- Leads 1.2 mm filler wire into the weld beside a laser nozzle.
- Datum: the nozzle's tip, on the beam's axis, heights up.
- The wire should meet the beam 17 mm below the tip, at a flat angle to the sheet, about 30°.
- The wire arrives in a plastic liner that ends 47 mm beside the axis, 143 mm up, pointing straight down.
- A clamp grips the part between heights of 84 and 104 mm, in a 6.1 mm hole on that line, with one M4 set screw.
- The sheet lies at the height where wire and beam meet.
- Heat and spatter from the weld. It wears and is replaced often, by hand.
- 300 a year, plus spares.

As a wearing part next to the weld it should be cheap and shed heat, so it is a single piece of copper tube, bent once. Copper carries the heat away, and spatter doesn't stick to it readily.

The clamp's hole asks for 6 mm outside. A 2 mm bore leaves the wire 0.8 mm of play and gives a 2 mm wall, which stands the set screw.

From the liner the tube drops 113 mm, then turns 62° toward the beam on a 36 mm radius, six times its diameter, so it bends without collapsing. A straight end of 20 mm aims the wire. It comes in at 28° to the sheet and meets the beam 17 mm below the nozzle. The mouth stops 10 mm beside the axis, which leaves about 12 mm of free wire, and its lower edge clears the sheet by just under 3 mm.

Sliding the tube in its clamp trims the height.

The model, in CadQuery:

```python
"""Wire guide. The origin is the middle of the robot's tool flange, with z up; the nozzle's tip is at (160, 0, -348)."""

import math

import cadquery as cq

NOZZLE_X = 160
GUIDE_D, GUIDE_BORE, GUIDE_Y, GUIDE_TOP, GUIDE_DROP, GUIDE_R, GUIDE_ANGLE, GUIDE_TIP = 6, 2, 47, -205, 113, 36, 62, 20

angle = math.radians(GUIDE_ANGLE)
bend_end = (
    GUIDE_Y - GUIDE_R * (1 - math.cos(angle)),
    GUIDE_TOP - GUIDE_DROP - GUIDE_R * math.sin(angle),
)

path = (
    cq.Workplane("YZ", origin=(NOZZLE_X, 0, 0))
    .moveTo(GUIDE_Y, GUIDE_TOP)
    .lineTo(GUIDE_Y, GUIDE_TOP - GUIDE_DROP)
    .tangentArcPoint(bend_end, relative=False)
    .polarLine(GUIDE_TIP, -90 - GUIDE_ANGLE)
)

guide = (
    cq.Workplane("XY", origin=(NOZZLE_X, GUIDE_Y, GUIDE_TOP))
    .circle(GUIDE_D / 2)
    .circle(GUIDE_BORE / 2)
    .sweep(path)
)

result = guide
```
